Design the top edge of a pull-out wire basket for a kitchen trolley. Its two short sides are also the sliders. Sizes are from the basket's centre. On each side a channel has its web face at x = 264.3 and its lower flange reaches in to x = 251.5, with 11.6 mm of height inside. Stops stand in it between x = 251.5 and 256.5, and the edge must pass beside them with 1 to 2 mm of play at the web. A catch at the back holds a round bar centred at y = 167. The basket goes in either way round.

Drawn out, its front is 159 mm beyond the channels' ends, and 5 kg is spread in the basket. The mesh's front and back walls lean in by 13 degrees and are welded to this part. Give a hand somewhere to pull. The basket gets washed now and then. Two per trolley makes 60,000 a year.

A single hoop of round wire can be the edge, the sliders and the handles at once. A quarter of 50 N at 159 mm is 2.0 N m on each short side. A 4 mm wire carrying that alone reaches 316 MPa, so it is S355; 3.5 mm would reach about 470. The mesh takes a share.

The short sides run at x = ±260.8. That leaves 1.5 mm to the web and 2.3 mm to the stops, so the wire still passes them when it is pushed over. The long sides lie at y = ±167 for the catch.

In the middle of both long sides the wire dips 27 mm, with about 90 mm of straight at the bottom for the hand. The dip leans in by 13 degrees, so it stays in the plane of the mesh wall.

Bends have a 6 mm centre-line radius, 4 mm inside, one wire diameter. The ends are butt welded on a straight and dressed, and the hoop is powder coated with its basket.

The model, in CadQuery:

```python
"""Basket rim. One closed hoop; its short sides slide in the rails."""

from math import radians, sin, tan
import cadquery as cq

POST_X = 275
TUBE_D = 19
RAIL_T = 1.2
RIM_D = 4
RIM_Y, RIM_R = 167, 6
RIM_PLAY = 1.5
DIP_TOP, DIP_FOOT, DIP_DEPTH = 114, 100, 27
CROSS_LEAN = 13
RAIL_X = POST_X - TUBE_D / 2
RIM_X = RAIL_X - RAIL_T - RIM_PLAY - RIM_D / 2
DIP_Y = RIM_Y - DIP_DEPTH * tan(radians(CROSS_LEAN))
RIM_BACK = [(DIP_TOP / 2, RIM_Y, 0), (DIP_FOOT / 2, DIP_Y, -DIP_DEPTH), (-DIP_FOOT / 2, DIP_Y, -DIP_DEPTH), (-DIP_TOP / 2, RIM_Y, 0),
            (-RIM_X, RIM_Y, 0), (-RIM_X, -RIM_Y, 0)]
RIM_CORNERS = RIM_BACK + [(-x, -y, z) for x, y, z in RIM_BACK]


def bend(before, corner, after):
    """Start, middle and end of the arc that rounds a corner."""
    before, corner, after = cq.Vector(*before), cq.Vector(*corner), cq.Vector(*after)
    back = (before - corner).normalized()
    ahead = (after - corner).normalized()
    half = back.getAngle(ahead) / 2
    inward = (back + ahead).normalized()
    setback = RIM_R / tan(half)
    return (
        corner + back * setback,
        corner + inward * (RIM_R / sin(half) - RIM_R),
        corner + ahead * setback,
    )


count = len(RIM_CORNERS)
bends = [
    bend(RIM_CORNERS[i - 1], RIM_CORNERS[i], RIM_CORNERS[(i + 1) % count])
    for i in range(count)
]

edges = []
for i in range(count):
    following = bends[(i + 1) % count]
    edges.append(cq.Edge.makeLine(bends[i][2], following[0]))
    edges.append(cq.Edge.makeThreePointArc(*following))
path = cq.Wire.assembleEdges(edges)

start = bends[0][2]
rim = (
    cq.Workplane(cq.Plane(origin=start, normal=bends[1][0] - start))
    .circle(RIM_D / 2)
    .sweep(path, transition="transformed")
)

result = rim
```
